- Covers the front of a rail carriage's end cap and clamps a rubber wiper behind it.
- Datum: x from rail centre, y up from carriage underside.
- Recess in the cap: 30.7 wide, up to y 18.1, 1.8 deep. Its rim is open at the top over 18.4 mm, up to y 19, and at each side over 6.6 mm, centred at y 7.6, out to x ±16.2.
- Wiper: a bead to be squeezed by 0.3 mm. Its lip reaches 1.4 mm into the plate's opening and moves up to 0.75 mm from the rail.
- Rail: 15 wide, top at y 10. Waist 9.8 wide from y 2.6 to 5.45, flaring at 45° to the full width at y 0. Four ball grooves of radius 1.56, centred at x ±7.29, y 5.26 and 9.94.
- Two M2.5 button screws at x ±13.3, y 7.6; heads 4.7 across, bearing 0.8 mm above the recess's floor; about 160 N each.
- One M4 plug or nipple at x 0, y 15.4; head up to 7.6 across, bearing at the same height.
- Flying chips, grease, -10 to +70 °C.
- 120,000 a year.

The plate has to press evenly on a rubber bead while held at only a few points, so stiffness decides the material: injection-moulded nylon with 30% glass.

It fills the cap's recess, 1.8 mm thick, with 0.1 mm play inside the rim. A tab at the top and an ear at each side pass through the gaps in the rim.

The opening follows the rail at 0.9 mm, which leaves 0.15 mm beyond the lip's furthest position and shields the rubber from chips.

Recesses 1 mm deep let the heads bear on the remaining 0.8 mm. Each runs out to the nearest edge. A closed recess would leave a 0.4 mm wall outside each screw, and the plug's recess would cut through the top edge anyway.

The middle, round the plug, is only 0.8 mm thick. The mould is therefore gated under both legs, so neither half has to fill through it. The flat back is the parting face and bears on the wiper.

The part in FreeCAD (millimetres):

```python
"""Seal plate."""

from math import cos, radians, sin
import FreeCAD as App
import Part
from FreeCAD import Vector

RAIL_W, RAIL_H, RAIL_WAIST, RAIL_LAND = 15, 14.3, 9.8, 1.2
RAIL_CHIN = 5.45  # the underside of the rail's head
BED_GAP = 4.3
RAIL_TOP = RAIL_H - BED_GAP
BALL_D = 3
RACE_D = 3.12  # groove radius 0.52 ball diameters
ROW_X, ROW_MID, ROW_RISE = 7.25, 7.6, 2.3
CONTACT = 45
SCREW_X = 13.3
CAP_W = 32.5
CAP_H = 19
RIM = 0.9
PORT_Y = 15.4
PLUG_HOLE_D = 4.3
PLAY = 0.1  # a side, where one moulding sits in another
SCREW_HOLE_D = 2.7
PLATE_T, PLATE_TAB_W, PLATE_EAR_H, PLATE_GAP = 1.8, 18.4, 6.6, 0.9
HEAD_RECESS, SCREW_RECESS_W, PLUG_RECESS_W = 1, 4.9, 7.8
LOOPS = [(side, level) for side in (1, -1) for level in (1, -1)]


def pair(x, y):
    return [(x, y), (-x, y)]


def both_sides(right):
    """The corners of a symmetric outline, from those of its right half."""
    return [*right, *[(-x, y) for x, y in reversed(right)]]


def rows(shift=0):
    """The four rows of loaded balls, shifted outward along their lines of contact."""
    return [(side * (ROW_X + shift * cos(radians(CONTACT))), ROW_MID + level * (ROW_RISE + shift * sin(radians(CONTACT)))) for side, level in LOOPS]


RAIL_RACES = rows((RACE_D - BALL_D) / 2)
SCREWS = pair(SCREW_X, ROW_MID)


def rail_section(gap):
    """The rail's outline, grown by gap, through the plate's thickness."""
    half, waist = RAIL_W / 2, RAIL_WAIST / 2
    above, below = ROW_MID + RAIL_LAND / 2, ROW_MID - RAIL_LAND / 2
    corners = both_sides([(half, -BED_GAP), (half, 0), (waist, half - waist), (waist, RAIL_CHIN), (half - below + RAIL_CHIN, RAIL_CHIN),
                          (half, below), (half, above), (half - RAIL_TOP + above, RAIL_TOP)])
    points = [Vector(x, y, 0) for x, y in corners]
    outline = Part.Face(Part.makePolygon(points + points[:1]))
    rail = outline.makeOffset2D(gap, join=2).extrude(Vector(0, 0, PLATE_T))
    return rail.cut([Part.makeCylinder(RACE_D / 2 - gap, PLATE_T, Vector(x, y, 0)) for x, y in RAIL_RACES])


def plate_outline(play=0):
    """The plate passes through the cap's rim with a tab at the top and an ear at each screw."""
    body_w, body_h = CAP_W - 2 * RIM - 2 * play, CAP_H - RIM - play
    tab_w = PLATE_TAB_W - 2 * play
    ear_w, ear_h = CAP_W - 2 * play, PLATE_EAR_H - 2 * play
    body = Part.makeBox(body_w, body_h, PLATE_T, Vector(-body_w / 2, 0, 0))
    tab = Part.makeBox(tab_w, CAP_H, PLATE_T, Vector(-tab_w / 2, 0, 0))
    ears = Part.makeBox(ear_w, ear_h, PLATE_T, Vector(-ear_w / 2, ROW_MID - ear_h / 2, 0))
    return body.multiFuse([tab, ears]).removeSplitter()


def head_recess(start, end, width):
    """A recess with a round end about start, open at end."""
    z = PLATE_T - HEAD_RECESS
    start, end = Vector(*start, z), Vector(*end, z)
    along = (end - start).normalize() * (width / 2)
    across = Vector(-along.y, along.x, 0)
    arc = Part.Arc(start + across, start - along, start - across).toShape()
    sides = Part.makePolygon([start - across, end - across, end + across, start + across])
    return Part.Face(Part.Wire([arc, *sides.Edges])).extrude(Vector(0, 0, HEAD_RECESS))


plate = plate_outline(PLAY).cut(rail_section(PLATE_GAP))
holes = [Part.makeCylinder(SCREW_HOLE_D / 2, PLATE_T, Vector(x, y, 0)) for x, y in SCREWS]
holes.append(Part.makeCylinder(PLUG_HOLE_D / 2, PLATE_T, Vector(0, PORT_Y, 0)))
plate = plate.cut(holes)

# the heads' recesses run out to the nearest edge
recesses = [head_recess((0, PORT_Y), (0, CAP_H + 1), PLUG_RECESS_W)]
for side in (1, -1):
    recesses.append(head_recess((side * SCREW_X, ROW_MID), (side * (CAP_W / 2 + 1), ROW_MID), SCREW_RECESS_W))
plate = plate.cut(recesses)

result = plate.removeSplitter()
Part.show(result)
```
